A prosthetic finger's end segment is pulled shut by a pair of flat members, one on each side of the finger. They tie a fixed pin at the knuckle to a pin on the end segment.

- Both pins are 2.47 mm in diameter. While the member pulls, their centres stand 47.96 mm apart.
- A knock may fold the end segment further. The pins then approach by as much as 11.2 mm, and the member must neither push nor buckle.
- It moves in a gap 1.2 mm wide, between the finger's tube and the knuckle's cheek.
- Pull: up to 255 N on each, with 6 kg held on the fingertip and the finger shut.
- Damp is possible.
- 1,600 a year.

A closed hole at both ends would jam when the finger is knocked. So the rear end is a slot with 11.8 mm of travel, 0.6 more than the fold needs. In normal use the pin lies at the slot's rear end, which pulls as a hole would. The front eye is a plain 2.5 mm hole.

The gap allows 0.8 mm strip with some freedom on both sides. The shank is 2.4 mm wide and blends into ends 4.4 mm wide. The weakest section is beside the 2.7 mm slot: two walls of 0.85 x 0.8 mm carry 255 N at 188 MPa, little for hard 301 spring strip, which also resists rust.

The flat outline is laser-cut without a tool. Only the eye is drilled and reamed, in a jig that locates on the slot's rear end, because that distance sets the finger's angle.

CAD program (CadQuery, mm):

```python
"""Link. It only pulls. Under a knock on the finger's back it slides along its slot, and the end segment folds until the fork meets the tube."""

import cadquery as cq

KNUCKLE_BEND = 13
MIDDLE_BEND = 18
TEETH = 25
MODULE = 0.7
PITCH_D = 7.5  # of the worm
CENTRES = (MODULE * TEETH + PITCH_D) / 2
MIDDLE_X = 47.5
KNUCKLE_CRANK = (5, 5.8)
FORK_CRANK = (5.6, -4.2)
LINK_T = 0.8
LINK_W = 2.4
LINK_EYE_R = 2.2
LINK_HOLE = 2.5
LINK_SLOT_W, LINK_TRAVEL = 2.7, 11.8


def spot(place, x=0, y=0, z=0):
    return cq.Vector(*(place * cq.Location((x, y, z))).toTuple()[0])


BENT = cq.Location((0, 0, 0), (0, 1, 0), KNUCKLE_BEND)
AT_MIDDLE = cq.Location((MIDDLE_X, 0, CENTRES), (0, 1, 0), MIDDLE_BEND)
LINK_SPAN = spot(BENT * AT_MIDDLE, FORK_CRANK[0], 0, FORK_CRANK[1]) - cq.Vector(KNUCKLE_CRANK[0], 0, KNUCKLE_CRANK[1])
LINK_L = LINK_SPAN.Length

# The link pulls with the rear end of its slot, which lies on the pin as a hole would.
middle = (LINK_SLOT_W - LINK_HOLE + LINK_TRAVEL) / 2

link = (
    cq.Workplane("XY")
    .moveTo(LINK_L / 2, 0)
    .rect(LINK_L, LINK_W)
    .extrude(LINK_T)
    .moveTo(LINK_L, 0)
    .circle(LINK_EYE_R)
    .extrude(LINK_T)
    .moveTo(middle, 0)
    .slot2D(LINK_TRAVEL + 2 * LINK_EYE_R, 2 * LINK_EYE_R)
    .extrude(LINK_T)
)

# the necks, where the bar meets its two ends
link = link.edges("|Z").filter(lambda e: abs(abs(e.Center().y) - LINK_W / 2) < 1e-3).fillet(2)

link = (
    link.moveTo(middle, 0)
    .slot2D(LINK_TRAVEL + LINK_SLOT_W, LINK_SLOT_W)
    .cutThruAll()
    .moveTo(LINK_L, 0)
    .circle(LINK_HOLE / 2)
    .cutThruAll()
)

result = link
```
